Each fingertip of a robot hand measures force with a small circuit board, and the board needs a soft counter-electrode. That is this part.

The board is 7 x 12 mm with 2.5 mm corners. It has six insulated electrodes in two columns 3.2 mm apart and three rows 3.8 mm apart, centred on the board. Two bare contacts lie on its long centreline, 1.9 mm either side of the middle. The electronics read the capacitance between each electrode and your part. It should rise steadily with force up to 20 N, and the differences should show the force's direction. The fingertip's rubber pad covers everything, with its ceiling 0.75 mm above the board, and must rest on your part without play. Assembly is by hand with tweezers, so a part that can go in wrongly will. There are five in a hand, 7,500 a year.

It must conduct and yield at once, so I press it in silicone filled with carbon.

A flat sheet would lie on all electrodes from the start and change little with force. I put a dome on each electrode instead, 2.4 mm across and 0.4 mm high. It touches at its crown and flattens as the load grows, so the contact area and the capacitance rise. Six domes give six readings: the sum is the force, and the differences are its direction.

The domes hang from a 0.6 mm sheet with the board's outline, 7 x 12 mm. Together that makes 1.0 mm, under a ceiling at 0.75 mm, so the pad squeezes the part by 0.25 mm and there is no play.

Two feet, 1.4 mm across and as high as the domes, are bonded to the bare contacts with conductive silicone. Feet and domes are symmetrical about the centre, so the part works either way round. It does not work either way up, and its shape does not prevent that: upside down it fits as well, and its flat face lies on all six electrodes. So the assembly sheet has the part laid domes down, and asks for a look at once, while the conductive silicone is wet: the smooth face must show. If domes show, the part comes off, it and the board are wiped clean, and it is bonded afresh with the domes down. The pad goes on only after this look.

CAD program (build123d, mm):

```python
"""Sensor cushion. The sensor's counter-electrode, of carbon-filled silicone. Two feet are bonded to the board's contacts with silver-filled silicone, and a dome stands on each of its six masked electrodes:
the domes flatten under load, each up to 6 pF, whatever the object is made of. Their sum is the force, their differences its direction."""

from build123d import *

SENSOR, SENSOR_CORNER, ELECTRODE_PITCH = (7, 12, 0.8), 2.5, (3.2, 3.8)
SENSOR_CONTACTS, CONTACT_D = [(0, side * ELECTRODE_PITCH[1] / 2) for side in (-1, 1)], 1.4  # two, so that the cushion fits either way round
CUSHION_T = 0.6
DOME_H = 0.4
DOME_D = 2.4
LOW = (Align.CENTER, Align.CENTER, Align.MIN)

with BuildPart() as dome:
    with BuildSketch(Plane.XZ):
        with BuildLine():
            TangentArc((0, 0), (DOME_D / 2, DOME_H), tangent=(1, 0))
            Polyline((DOME_D / 2, DOME_H), (0, DOME_H), (0, 0))
        make_face()
    revolve(axis=Axis.Z)
with BuildPart() as cushion:
    with GridLocations(*ELECTRODE_PITCH, 2, 3):
        add(dome.part)
    with Locations(*SENSOR_CONTACTS):
        Cylinder(CONTACT_D / 2, DOME_H, align=LOW)
    with BuildSketch(Plane.XY.offset(DOME_H)):
        RectangleRounded(*SENSOR[:2], SENSOR_CORNER)
    extrude(amount=CUSHION_T)  # its smooth face must show on the board: the assembly sheet asks for a look while the silicone is wet

result = cushion.part
```
